- In a gear hobbing machine, this worm wheel turns the cage of a bevel differential, which adds the helix to the table's motion. For spur gears the worm stands still and must hold the cage.
- Worm: hardened steel, right-hand, single-start, module 5, pitch diameter 80 mm, tip 90 mm. Its axis crosses at 115 mm, opposite the middle of the cage's journal. Thirty worm turns give one cage turn.
- Cage: a journal of 80.09 mm, 50 mm long, ending at a 92 mm shoulder. Its key is 22 mm wide and 32 mm long and stands 5 mm out.
- Torque: 8400 N m at the table ÷ 120 ÷ 0.5 worm efficiency × 0.4 index ratio × 2 in the differential = 112 N m.
- Gear oil is sprayed on the wheel's rim from above, and runs down to the worm underneath.
- 20 a year, which doesn't pay for a special cutter.

The brief asks for a 30:1 wheel that a stationary worm can hold. Thirty teeth of module 5 give a pitch diameter of 150 mm, and (80 + 150)/2 = 115 mm between axes. The worm's lead angle is atan(5/80) = 3.6°, so the pair locks itself.

- **Material:** CuSn12 bronze, because the teeth slide along a hardened steel thread whenever the worm turns.
- **Teeth:** the 32 mm rim is throated to wrap round the worm, so contact runs in lines across the face. The load there is 112/0.075 = 1.5 kN. The blank is turned and the teeth are milled on five axes, which needs no special hob.
- **Hub:** 110 mm across and 50 mm long, to use the whole journal. It clears the worm's thread by 115 − 55 − 45 = 15 mm.
- **Bore:** 80 mm, a press fit with 0.09 mm of grip. The broached keyway carries the torque if that grip slips.

The part in CadQuery (millimetres):

```python
"""Cage wheel."""

from math import atan2, cos, hypot, pi, radians, sin, sqrt, tan
import cadquery as cq

Z = cq.Vector(0, 0, 1)
SIDES = (-1, 1)

KEY_W, KEY_DEPTH = 22, 5.4  # DIN 6885
CORNER_R = 0.5  # in the keyway
LEAD = 1
PRESSURE, BACKLASH = radians(20), 0.05  # each tooth is thinned by this share of a module
WORM_M = 5
WORM_D = 80
WHEEL_TEETH = 30
WHEEL_W = 32
WHEEL_HUB = 50
CAGE_HUB_D = 80


def spun(point, angle):
    """A point turned about the z axis by an angle in radians."""
    c, s = cos(angle), sin(angle)
    return cq.Vector(point.x * c - point.y * s, point.x * s + point.y * c, point.z)


def worm_flank(side, radius, turn):
    """Where a flank of the groove lies along the imaginary hob that shapes these teeth, so many turns from the middle."""
    return pi * WORM_M * turn + side * (WORM_M * (pi / 4 - BACKLASH / 2) + (radius - WORM_D / 2) * tan(PRESSURE))


def generated(flank, side, teeth, centres, z, depth):
    """The point of a wheel's tooth in the plane z that the hob's flank cuts at a depth from its own axis."""
    def rack(u):
        return flank(side, hypot(u, z), atan2(z, u) / (2 * pi))
    rolling, x = (flank(side, 0, 1) - flank(side, 0, 0)) * teeth / (2 * pi), centres - depth
    y = (x - rolling) * 0.02 / (rack(depth + 0.01) - rack(depth - 0.01))  # here the flank's normal passes through the pitch point
    return spun(cq.Vector(x, y, z), (rack(depth) - y) / rolling)


def throat(module, teeth, worm_d, z):
    """The radius of a worm wheel's hollow rim in the plane z."""
    gorge = worm_d / 2 + module
    return module * (teeth / 2 + 1) + gorge - sqrt(gorge**2 - z**2)


def wheel_teeth(module, teeth, width, worm_d, flank=worm_flank):
    """Throated teeth, generated to match a right-hand single-start worm, which they touch along lines across the face."""
    centres, step, sections = (module * teeth + worm_d) / 2, 360 / teeth, []
    for z in (width * k / 4 for k in range(-2, 3)):
        foot, sides = sqrt((worm_d / 2 + 1.1 * module) ** 2 - z**2), []
        for side in SIDES:
            rim_r = throat(module, teeth, worm_d, z)
            top = centres - rim_r
            for _ in range(20):
                tip = generated(flank, side, teeth, centres, z, top)
                top += (hypot(tip.x, tip.y) - rim_r) / 2
            sides.append([generated(flank, side, teeth, centres, z, foot + (top - foot) * k / 4) for k in range(5)])
        (rising, falling), onward = sides, spun(sides[0][0], radians(step))
        root = (falling[0] + onward) * 0.5 + Z.cross(onward - falling[0]) * 0.45
        middle = cq.Vector(0, 0, z)
        sections.append(cq.Wire.assembleEdges([
            cq.Edge.makeSpline(rising, parameters=list(range(5))),
            cq.Edge.makeLine(rising[-1], falling[-1]),
            cq.Edge.makeSpline(falling[::-1], parameters=list(range(5))),
            cq.Edge.makeThreePointArc(falling[0], root, onward),
            cq.Edge.makeLine(onward, middle),
            cq.Edge.makeLine(middle, rising[0]),
        ]))
    # Of each wedge, only the faces that stay clear of the wheel's axis belong to the rim
    wedge = cq.Solid.makeLoft(sections)
    tooth = [face for face in wedge.Faces() if all(hypot(v.X, v.Y) > 1 for v in face.Vertices())]
    rim = [face.rotate(cq.Vector(0, 0, 0), Z, step * k) for k in range(teeth) for face in tooth]
    ends = [
        cq.Face.makeFromWires(cq.Wire.assembleEdges(
            [sorted(face.Edges(), key=lambda e: e.Center().z)[end] for face in rim]
        ))
        for end in (0, -1)
    ]
    return cq.Solid.makeSolid(cq.Shell.makeShell(rim + ends))


hole = CAGE_HUB_D
r, top = hole / 2, WHEEL_HUB / 2

hub = cq.Workplane("XY").circle((hole + 30) / 2).extrude(top, both=True)

# A bore about the z axis, with a lead-in at either end
bore = (
    cq.Workplane("XZ")
    .polyline([(0, -top), (r + LEAD, -top), (r, LEAD - top), (r, top - LEAD), (r + LEAD, top), (0, top)])
    .close()
    .revolve(360, (0, 0, 0), (0, 1, 0))
)
keyway = (
    cq.Workplane("XY")
    .box(r + KEY_DEPTH, KEY_W, WHEEL_HUB, centered=(False, True, True))
    .edges("|Z")
    .fillet(CORNER_R)
)

wheel = (
    cq.Workplane(obj=wheel_teeth(WORM_M, WHEEL_TEETH, WHEEL_W, WORM_D))
    .union(hub)
    .cut(bore)
    .cut(keyway)
)

result = wheel
```
